In a flat fan box, a wheel throws air out sideways with a strong swirl. This part stands beside the wheel and turns that swirl toward one end of the box; a second one serves the other end. Datum: the wheel's axis at the floor's upper face, x lengthwise.
- Wheel: 380 across, from z 46 to 110, clockwise seen from above. Leave at least 20 mm to it.
- Long wall: inner face y −286.5, 3.4 mm holes at x −10, z 35 and 155.
- Floor: 3.4 mm hole at (105, −191).
- A beam's end lies against the wall from x −50 to 50, up to z 23.
- Box top: underside at z 177. The part goes in on the floor, which slides in lengthwise.
- Air up to 26 m/s; nothing may shed or rattle.
- 6,000 a year.

A straight upright vane is enough to split the swirl, and it folds from one blank of 1 mm galvanised DX51D after laser cutting. It leaves the wall at 38° and is 170 mm long. At that angle its free end just touches a circle of about 226 mm radius round the axis, so the gap to the wheel is smallest there, at 36 mm.

Even if the full velocity pressure, ½ x 1.2 x 26² = 406 Pa, stood on the whole vane, it would push with only 12 N. Three blind rivets hold that: two through a 24 mm flange on the wall, and one through a foot 60 mm wide near the free end, which would otherwise flutter.

The vane is cut away to 25 mm above the floor beside the wall, to clear the beam's end. Its top edge at 174 mm stays 3 mm below the box's top, so the part slides in without scraping.

CAD program (CadQuery, mm):

```python
"""Air guide. The tongue of a half volute: it turns the impeller's swirl toward one end of the box.

Origin: the outer corner of the bend at the wall, level with the floor's upper face; from the wheel's axis it lies at x 2, y -286.3.
PLATE_Z (the floor's upper face) and GUIDE_RIVET_Z are heights from the box's bottom.
"""

import math

import cadquery as cq

T = 1
RELIEF = 2.5
RIVET_HOLE = 3.4
PLATE_Z = 52
PLATE_LIP = 24
GUIDE_RIVET_Z = (87, 207)
GUIDE_L, GUIDE_H, GUIDE_ANGLE, GUIDE_LAP, GUIDE_FOOT = 170, 174, 38, 24, 60

angle = math.radians(GUIDE_ANGLE)
c, s = math.cos(angle), math.sin(angle)
tip = (GUIDE_L * c, GUIDE_L * s)
inner_tip = (tip[0] - T * s, tip[1] + T * c)
inner_bend = (-T * math.tan(angle / 2), T)
middle = (GUIDE_H + RELIEF) / 2

vane = (
    cq.Workplane("XY", origin=(0, 0, RELIEF))
    .polyline([(-GUIDE_LAP, 0), (0, 0), tip, inner_tip, inner_bend, (-GUIDE_LAP, T)])
    .close()
    .extrude(GUIDE_H - RELIEF)
    .edges(cq.selectors.NearestToPointSelector((0, 0, middle)))
    .fillet(2 * T)
    .edges(cq.selectors.NearestToPointSelector((*inner_bend, middle)))
    .fillet(T)
)

# clears the beam's end
clearance = (
    cq.Workplane("XY")
    .box(2 * GUIDE_LAP, 2 * GUIDE_LAP, PLATE_LIP + T, centered=(True, True, False))
    .rotate((0, 0, 0), (0, 0, 1), GUIDE_ANGLE)
)

foot_middle = GUIDE_L - GUIDE_FOOT / 2
foot = (
    cq.Workplane("YZ", origin=(GUIDE_L - GUIDE_FOOT, 0, 0))
    .polyline([(0, GUIDE_LAP), (0, 0), (GUIDE_LAP, 0), (GUIDE_LAP, T), (T, T), (T, GUIDE_LAP)])
    .close()
    .extrude(GUIDE_FOOT)
    .edges(cq.selectors.NearestToPointSelector((foot_middle, 0, 0)))
    .fillet(2 * T)
    .edges(cq.selectors.NearestToPointSelector((foot_middle, T, T)))
    .fillet(T)
    .copyWorkplane(cq.Workplane("XY", origin=(foot_middle, GUIDE_LAP / 2, 0)))
    .circle(RIVET_HOLE / 2)
    .cutThruAll()
    .rotate((0, 0, 0), (0, 0, 1), GUIDE_ANGLE)
)

result = (
    vane.cut(clearance)
    .union(foot)
    .copyWorkplane(cq.Workplane("XZ"))
    .pushPoints([(-GUIDE_LAP / 2, z - PLATE_Z) for z in GUIDE_RIVET_Z])
    .circle(RIVET_HOLE / 2)
    .cutThruAll()
)
```
